Frame of a manual probe head, carrying its micrometers. Millimetres from platen and foot centre; x right, y rearward.
- Foot: 35 x 60 top at z 19.
- Preloaded steel roller rails, 5.7 x 6 x 30, along y, centred at y −12.5; undersides z 45.5, backs x ±3. Between them work the slide's 2.5 mm stop pin, y −8.3 to 2.3, and a 3 mm spring.
- Micrometer stems, 7 x 8, enter from y 40 at x 0, z 55.5 and x −10, z 74.5; thrust 16 N. Capsules 20 mm across sit ahead; the lower one is fitted from the left.
- Third micrometer's post: 8 mm spigot, 5 deep from z 69, at x 14, y 22. Its 4 mm spindle presses the lever through the Z capsule, 20 mm across, which stands on the lever's tail: underside z 29 at mid-travel, 4 up and down, elbow out to the right.
- Lever: 8 wide, inserted from below; pivot x 7, y −10.5, z 28.
- BNC socket: rear, x −8.5, z 32; cable laid from the left, screen earthed through the frame.
- 15 to 35 °C; 200 yearly.

Any joint between rails and micrometers could creep, so one block holds them all. I mill it from C45 bar. Steel expands with the rails, where aluminium would shift their preload. The rail seats and shoulders are ground, with undercuts for the wheel. The 6 mm rib between the rails holds the spring in a 3.3 mm bore and the stop pin in a slot.

An 8 mm rear wall takes both stems over their full length. Taken as a free strip 19 mm wide, with 16 N acting 29.5 mm above the deck, it bends 16 x 29.5³ / (3 x 210,000 x 811) = 0.0008 mm. The tower on its right stiffens it further.

The capsule bays and the cable duct open to the left, where the lower capsule and the cable go in. The lever's tunnel is 8.2 mm wide and opens below; its pivot enters from the right. Nickel plating stops rust and keeps the surface conductive for the cable's screen.

CAD program (build123d, mm):

```python
"""Body."""

from build123d import *

UP = (0, 0, 1)
DOWN = (0, 0, -1)
LEFT = (-1, 0, 0)
RIGHT = (1, 0, 0)
REAR = (0, 1, 0)
CUT = Mode.SUBTRACT
HANGS = (Align.CENTER, Align.CENTER, Align.MAX)
WIDTH = 35
HALF = WIDTH / 2
TRAVEL = 10
OVERRUN = 0.3
RAIL_W = 5.7
RAIL_H = 6
RAIL_HOLES = (-7.5, 7.5)
RAIL_EDGE = 2.5
RIB = 3
RELIEF = 0.5
GRIND, UNDERCUT_W, UNDERCUT_D = 0.1, 0.6, 0.4  # stock on the rail seats and shoulders; the wheel runs out in their corners
STOP_D = 2.5
STOP_AT = 9.5
STOP_TIP = 5
SPRING_BORE, PLUG_L = 3.3, 4
BASE_L, BASE_H = 60, 19
BASE_SCREWS = [(-8, -26.5), (14.2, -26.5), (0, 26.5)]
NOSE, BACK, FLANK = -BASE_L / 2, 40, 26.5
DECK, TOWER, EAR = 45, 69, 79  # heights
BULGE_Y, TOWER_Y, EAR_Y, BEVEL_Z = 5, 13.5, 32, 26
GROOVE_Z, GROOVE_W, GROOVE_D = 56, 3, 2
X_HEAD = (0, BACK, 55.5)
Y_HEAD = (-10, BACK, 74.5)
POST_X = 14
POST_Y = 22
BAYS = [(1.5, DECK, EAR), (8.5, DECK, 66.5), (10.6, 49, 62)]  # room for two capsules: floor x, from z, to z
WELL_TOP, TUNNEL_TOP = 43.7, 35
NICHE_D, NICHE_Y, NICHE_TOP = 9, POST_Y - 1.5, 45.7  # for the Z capsule's boss
WINDOW_W, WINDOW_TOP = 8, 39.5
SOCKET = (-8.5, BACK, 32)
SOCKET_PITCH = 12.7
COVER_SCREWS = [(-27, 29), (-27, 42), (37, 22), (37, 42)]
WIRE_BAY_X, WIRE_BAY_Y, WIRE_BAY_Z = -3.5, 16, (22, 39)  # floor, front wall and height of the room round the socket's pin
DUCT_X, DUCT_Y = -13.5, -19  # floor and front wall of the shallow part
TAG = (DUCT_X, 13, 26)
BAY_CLIP_Y = 0
MOUTH_W, MOUTH_Z, MOUTH_SLOPE = HALF + DUCT_X, 22.5, 30  # the cable leaves slanting down, into its loop
GUARD_L = 12
STANDOFF = (12, BACK, 31.5)
STANDOFF_STUD = 6
CABLE_D = 2.8
CLIP_T = 0.6
CLIP_TAB = 4
CLIP_ARM = CLIP_TAB + CLIP_T + CABLE_D / 2  # from the screw to the cable
SPINDLE_D = 4
STEM_D = 7
STEM_L = 8
SPIGOT_D = 8
SPIGOT_L = 5
PIVOT, PIVOT_D, PIVOT_HEAD, PIVOT_SINK = (7, -10.5, 28), 4, 10, 2
LEVER_W = 8
LEVER_PLAY = 0.1
CUP_D = 20
STUD_L = 5.8


def block(x, y, z, mode=Mode.ADD):
    with Locations((min(x), min(y), min(z))):
        Box(*(abs(b - a) for a, b in (x, y, z)), align=Align.MIN, mode=mode)


def at(point, way):
    return Plane(point, z_dir=way).location


def holes(face, points, d, depth):
    with Locations(*[at(p, face) for p in points]):
        Cylinder(d / 2, depth, align=HANGS, mode=CUT)


def prism(plane, corners, height, mode=Mode.ADD):
    """Extrudes a polygon; a corner's third number is its radius."""
    with BuildSketch(plane) as outline:
        Polygon(*[c[:2] for c in corners], align=None)
        for u, v, radius in (c for c in corners if len(c) == 3):
            fillet(outline.vertices().sort_by_distance((u, v))[0], radius)
    extrude(outline.sketch, height, dir=plane.z_dir, mode=mode)


def pocket(plane, u, v, radius, depth):
    prism(plane, [(u[i], v[j], radius) for i, j in ((0, 0), (1, 0), (1, 1), (0, 1))], depth, CUT)


def rail_holes(row, z):
    return [(x, y, z) for x in RAIL_HOLES for y in (-row, row)]


def rib(travel):
    """Seats of two inner rails under z = RAIL_H, and between them the rib with its stop slot and spring bore."""
    block((-HALF, HALF), (-RIB - RAIL_W, RIB + RAIL_W), (RAIL_H, RAIL_H + RELIEF))
    block((-HALF, HALF), (-RIB, RIB), (0, RAIL_H))
    for side in (-1, 1):
        block((-HALF, HALF), (side * RIB, side * (RIB - UNDERCUT_D)), (RAIL_H - GRIND, RAIL_H - GRIND - UNDERCUT_W), CUT)
    holes(LEFT, [(-HALF, 0, RAIL_H / 2)], SPRING_BORE, WIDTH)
    holes(LEFT, [(-HALF, 0, RAIL_H / 2)], 4, PLUG_L + 2)
    with BuildSketch() as slot:
        SlotOverall(travel + 2 * OVERRUN + STOP_D, STOP_D + 0.3)
    with Locations((STOP_AT, 0, 0)):
        add(extrude(slot.sketch, STOP_TIP + 0.5, mode=Mode.PRIVATE), mode=CUT)


X_RIB = Plane((0, NOSE + HALF, DECK + RELIEF + RAIL_H), REAR, DOWN).location
TUNNEL = (PIVOT[0] - LEVER_W / 2 - LEVER_PLAY, PIVOT[0] + LEVER_W / 2 + LEVER_PLAY)
BAY_CLIP = (DUCT_X, BAY_CLIP_Y, SOCKET[2] - CLIP_ARM)
MOUTH = Pos(DUCT_X - MOUTH_W / 2, NOSE, MOUTH_Z) * Rot(90 + MOUTH_SLOPE, 0, 0)
SOCKET_SCREWS = [(u * SOCKET_PITCH / 2, v * SOCKET_PITCH / 2) for u in (-1, 1) for v in (-1, 1)]

with BuildPart() as body:
    prism(Plane.YZ.offset(-HALF), [(NOSE, BASE_H), (BACK, BASE_H), (BACK, EAR), (EAR_Y, EAR), (EAR_Y, TOWER),
                                   (TOWER_Y, TOWER), (TOWER_Y, DECK), (NOSE, DECK)], HALF + FLANK)
    block((HALF, FLANK), (NOSE, BULGE_Y), (BASE_H, DECK), CUT)
    prism(Plane.XZ.offset(-BACK), [(HALF, BASE_H), (FLANK, BASE_H), (FLANK, BEVEL_Z)], BACK - BULGE_Y, CUT)
    block((-HALF, FLANK), (TOWER_Y, TOWER_Y + GROOVE_D), (GROOVE_Z, GROOVE_Z + GROOVE_W), CUT)
    for floor, low, high in BAYS:
        pocket(Plane.YZ.offset(floor), (BULGE_Y, EAR_Y), (low, high), 4.5, -WIDTH)
    with Locations(X_RIB):
        rib(TRAVEL)
        holes(DOWN, rail_holes(RIB + RAIL_EDGE, RAIL_H), 2, 5)
    # Micrometer seats with their set screws, and the post's seat
    holes(REAR, [X_HEAD, Y_HEAD], STEM_D, STEM_L)
    for x, y, z in (X_HEAD, Y_HEAD):
        holes(LEFT, [(-HALF, y - STEM_L / 2, z)], 3, HALF + x)
    holes(UP, [(POST_X, POST_Y, TOWER)], SPIGOT_D, SPIGOT_L + 1)
    holes(UP, [(POST_X, POST_Y, TOWER)], SPINDLE_D + 0.5, TOWER - WELL_TOP)
    # Lever tunnel, capsule well and the window for its elbow
    pocket(Plane.XY, TUNNEL, (NOSE - 9, POST_Y + 9), 3.5, TUNNEL_TOP)
    with BuildSketch(), Locations((POST_X, POST_Y)):
        SlotOverall(CUP_D + 5, CUP_D + 2, rotation=90)
    extrude(amount=WELL_TOP, mode=CUT)
    holes(DOWN, [(POST_X, NICHE_Y)], NICHE_D, NICHE_TOP)
    pocket(Plane.YZ.offset(POST_X), (POST_Y - WINDOW_W / 2, POST_Y + WINDOW_W / 2), (0, WINDOW_TOP), 3.5, FLANK)
    for d, depth in ((PIVOT_HEAD + 0.2, PIVOT_SINK), (PIVOT_D, HALF - PIVOT[0]), (3, HALF - TUNNEL[0] + STUD_L + 1)):
        holes(RIGHT, [(HALF, *PIVOT[1:])], d, depth)
    # Signal socket, wiring bay and cable duct under the side cover
    for floor, start in ((WIRE_BAY_X, WIRE_BAY_Y), (DUCT_X, DUCT_Y)):
        pocket(Plane.YZ.offset(floor), (start, EAR_Y), WIRE_BAY_Z, 4.5, -WIDTH)
    with Locations(MOUTH):
        Box(MOUTH_W, MOUTH_W, 3 * GUARD_L, mode=CUT)
    holes(LEFT, [BAY_CLIP], 3, 5.5)
    holes(REAR, [STANDOFF], 4, STANDOFF_STUD + 1)
    with Locations(at(SOCKET, REAR)):
        holes(UP, [(0, 0)], 8, BACK - EAR_Y + 3)
        holes(UP, SOCKET_SCREWS, 2.5, 4.5)
    holes(LEFT, [TAG, *[(-HALF, y, z) for y, z in COVER_SCREWS]], 2, 4)
    holes(DOWN, [(x, y, BASE_H) for x, y in BASE_SCREWS], 3, 5.5)

result = body.part
```
